A copper stem moves the lower contact of a vacuum interrupter. It needs a guide that keeps it on the axis and stops it from turning, because a thin steel bellows round it mustn't be twisted. Heights count from the underside of the ring that carries the guide.

- Stem: 23.9 mm across, with two flats 21.9 mm apart, which run 56 mm up from its lower end. It slides 9 mm at about 1.1 m/s, without grease, 10,000 times.
- Ring: 54 mm across, with a 29.5 mm bore, chamfered 1 mm at the underside, and three M4 threads on a 43 mm circle.
- Bellows: 33 mm inside, from 7.5 mm upward. With the contacts open, its closed top comes down to 48.5 mm.
- Below, the stem must stay free for a spanner; with the contacts closed it ends 14 mm under the ring.
- Sheltered air inside an outdoor pole, beside a conductor for 630 A.
- Yearly need: 1,800.

Dry sliding on copper calls for a plastic, and flats in a bore are easy to mould, so the guide is injected in PA6. It leaves a plain two-part mould without slides.

The bore repeats the stem's section, flats included. At its tight end it is 24.1 mm round and 22.1 mm across the flats. That gives 0.1 mm a side, and lets the stem turn by only about 1°. The draft of 0.5° opens the bore to about 0.4 mm a side at the lower mouth.

The tube rises 30 mm above its flange and ends inside the bellows, 18.5 mm below the closed top at its lowest. With the contacts open, the stem's flats end only 3 mm above the tube, and the round stem over them must not reach it. Outside it is 29.2 mm across, which leaves 1.9 mm to the bellows. It has flats there too, so the wall stays at 2.3 mm all round and cools evenly.

The flange is 2.5 mm thick, which leaves 11.5 mm of stem for the spanner. How the plastic wears beside the warm stem is to be tested.

The model, in CadQuery:

```python
"""Stem guide."""

import math
import cadquery as cq


def sin(a):
    return math.sin(math.radians(a))


def cos(a):
    return math.cos(math.radians(a))


def polar(centre, r, angle):
    return centre[0] + r * cos(angle), centre[1] + r * sin(angle)


O = (0, 0)
CLEAR = {3: 3.4, 4: 4.5, 5: 5.5, 6: 6.6, 8: 9, 10: 11, 12: 13.5}
STEM_D = 24
STEM_FLATS = (22, 56)
GUIDE_D, GUIDE_FLANGE, GUIDE_L, DRAFT = 54, 2.5, 30, 0.5
GUIDE_RING_BORE = 29.5
GUIDE_SCREWS = [polar(O, 21.5, 120 * k) for k in range(3)]


def above(z):
    return cq.Workplane("XY", origin=(0, 0, z))


def stem_outline(d):
    """The section of the moving stem at its flats, grown to the diameter d."""
    r = d / 2
    y = (d - STEM_D + STEM_FLATS[0]) / 2
    x = math.sqrt(r**2 - y**2)
    return (
        cq.Sketch()
        .segment((x, y), (-x, y))
        .arc((-x, y), (-r, 0), (-x, -y))
        .segment((-x, -y), (x, -y))
        .arc((x, -y), (r, 0), (x, y))
        .assemble()
        .vertices()
        .fillet(2)
    )


def longest_inner(face):
    """The edges of the largest opening in a face."""
    return max(face.innerWires(), key=lambda w: w.Length()).Edges()


GUIDE_MOUTH = STEM_D + 0.1 + 2 * (GUIDE_FLANGE + GUIDE_L) * sin(DRAFT)

flange = above(-GUIDE_FLANGE).circle(GUIDE_D / 2).extrude(GUIDE_FLANGE, taper=2 * DRAFT)
# the screw holes widen upwards
screws = (
    above(-GUIDE_FLANGE)
    .pushPoints(GUIDE_SCREWS)
    .circle(CLEAR[4] / 2)
    .extrude(GUIDE_FLANGE, taper=-2 * DRAFT)
)
sleeve = above(0).placeSketch(stem_outline(GUIDE_RING_BORE - 0.3)).extrude(GUIDE_L, taper=DRAFT)
bore = (
    above(-GUIDE_FLANGE)
    .placeSketch(stem_outline(GUIDE_MOUTH))
    .extrude(GUIDE_FLANGE + GUIDE_L, taper=DRAFT)
)
guide = flange.cut(screws).union(sleeve).cut(bore)

sole, seat, tip = sorted(guide.faces("|Z").vals(), key=lambda f: f.Center().z)
rims = (
    longest_inner(sole)
    + longest_inner(seat)
    + seat.outerWire().Edges()
    + tip.outerWire().Edges()
)
guide = guide.newObject(rims).fillet(1)

result = guide
```
